A blasting tool's spindle leaves its gearbox through a bore that faces rebounding grit. Behind that bore sits a ball bearing with its own rubber seals. This part keeps fine dust from reaching them.

- Shaft: steel, 44 mm, turning at 75 rpm.
- Room round the shaft: 56 mm across and 4 mm deep.
- Front wall of the room: bore 44.6 mm.
- Rear wall: a loose steel washer with a 52 mm bore, held by the bearing.
- It goes in from the rear before the shaft does, and must need no adjustment as it wears.
- There is no pressure across it.
- 300 a year, with next to no tooling.

The shaft's surface moves at only π × 44 × 75 / 60 = 173 mm/s and there is no pressure, so a soft wiping ring is enough. Felt holds fine dust in its fibres and carries oil to the shaft. It is cut from sheet and oiled before fitting.

The ring is 56 mm outside, to fill its room. Its bore is 43 mm, 1 mm under the shaft, so it hugs the steel with 0.5 mm a side and follows as it wears.

It is cut 5 mm thick for a 4 mm room. The washer squeezes it by that 1 mm, which closes both flat faces against dust and keeps the ring from turning with the shaft. No lip, spring or groove is needed, and a plain ring can go in either way round.

CAD program (build123d, mm):

```python
"""Front felt."""

from build123d import *

FRONT_FELT_Z = 8
FRONT_FELT_D = 56
FELT_WASHER_Z = 12
SHOULDER_D = 44
FELT_SQUEEZE = 1  # a felt is cut so much thicker than its room, and smaller than its shaft
FRONT_FELT = (FRONT_FELT_D, SHOULDER_D - FELT_SQUEEZE, FELT_WASHER_Z - FRONT_FELT_Z + FELT_SQUEEZE)


def flat_ring(outside, bore, thickness):
    with BuildPart() as ring:
        with BuildSketch():
            Circle(outside / 2)
            Circle(bore / 2, mode=Mode.SUBTRACT)
        extrude(amount=thickness)
    return ring.part


result = flat_ring(*FRONT_FELT)
```
